- Guides the sprung plunger of a suction cup on a take-out tool.
- Datum: the front face of the bracket that holds it, z forward.
- Bracket: 8 mm thick, with a 10 H7 clamp bore. The fitter sets how far the unit stands out, and needs a definite rearmost position.
- Plunger: a 6 mm rod with 8 mm of travel. Its 7.6 mm shoulder must be stopped at z 1 when pushed in. When out, a 9 mm clip on the rod rests against the sleeve's rear end.
- Bushes: two dry-running ones, 6 x 7 x 4.5.
- Spring: 9.1 mm across, stands on z 1 round the rod and presses with 5 N when the cup is out.
- Side load: 2.6 N at the cup's lip, z 43. The spring must still push the plunger out.
- Required: 800 a year; damp, warm air.

The side load decides the length. With bushes at both ends of a guide from z -18 to 1, their centres are 14.5 mm apart. The front one carries 2.6 × 58.75/14.5 = 10.5 N and the rear one 7.9 N. At a friction of 0.15 the drag is 2.8 N, which the 5 N spring overcomes.

The 9.98 mm shank lets the bracket clamp it anywhere along its 18 mm. A hexagonal collar, 12 mm across flats, gives the rearmost position and a grip for a spanner.

Each bush sits in a 7 mm seat. Between them the bore is 6.4 mm, clear of the rod. A 9.5 mm well in the collar holds the spring, and its floor at z 1 also stops the plunger's shoulder.

Turning from hexagon bar gives the flats for nothing. The material is free-cutting steel, strong enough for repeated clamping, with nickel plating against rust.

The model, in FreeCAD:

```python
"""Cup sleeve."""

import math
import FreeCAD as App
import Part
from FreeCAD import Vector

STEM_D = 10
SLEEVE_L, COLLAR_AF, COLLAR_L, SPRING_WELL_D, SPRING_WELL_Z = 18, 12, 4.5, 9.5, 1
SLEEVE_BORE, BUSH_D, BUSH_L = 6.4, 7, 4.5  # the plunger runs in two polymer bushes 6 x 7, clear of the sleeve
Z = Vector(0, 0, 1)


def hexagon(af, z0, z1):
    """A hexagon with two flats square to x."""
    r = af / math.sqrt(3)
    angles = [math.radians(30 + 60 * k) for k in range(6)]
    corners = [Vector(r * math.cos(a), r * math.sin(a), z0) for a in angles]
    return Part.Face(Part.makePolygon(corners + corners[:1])).extrude(Z * (z1 - z0))


def sleeve_blank():
    """The stem with its lead-in chamfer, and the hexagonal collar with its corners turned down."""
    d = STEM_D - 0.02
    tip = Part.makeCone((d - 1) / 2, d / 2, 0.5, Z * -SLEEVE_L)
    stem = Part.makeCylinder(d / 2, SLEEVE_L - 0.5, Z * (0.5 - SLEEVE_L))
    collar = Part.makeCylinder(13.6 / 2, COLLAR_L - 0.6)
    collar = collar.fuse(Part.makeCone(13.6 / 2, 12.4 / 2, 0.6, Z * (COLLAR_L - 0.6)))
    collar = collar.common(hexagon(COLLAR_AF, 0, COLLAR_L))
    return tip.multiFuse([stem, collar]).removeSplitter()


def bush_seat(at, inward):
    """The lead-in and the bore of a bush seat, from the seat's mouth."""
    return [
        Part.makeCone((BUSH_D + 0.2) / 2, BUSH_D / 2, 0.3, at, inward),
        Part.makeCylinder(BUSH_D / 2, BUSH_L - 0.3, at + inward * 0.3, inward),
    ]


part = sleeve_blank()
part = part.cut(Part.makeCylinder(SLEEVE_BORE / 2, SLEEVE_L + COLLAR_L, Z * -SLEEVE_L))
for z, inward in ((-SLEEVE_L, Z), (SPRING_WELL_Z, Z * -1)):
    for tool in bush_seat(Z * z, inward):
        part = part.cut(tool)
part = part.cut(Part.makeCylinder(SPRING_WELL_D / 2, COLLAR_L - SPRING_WELL_Z, Z * SPRING_WELL_Z))

result = part.removeSplitter()
Part.show(result)
```
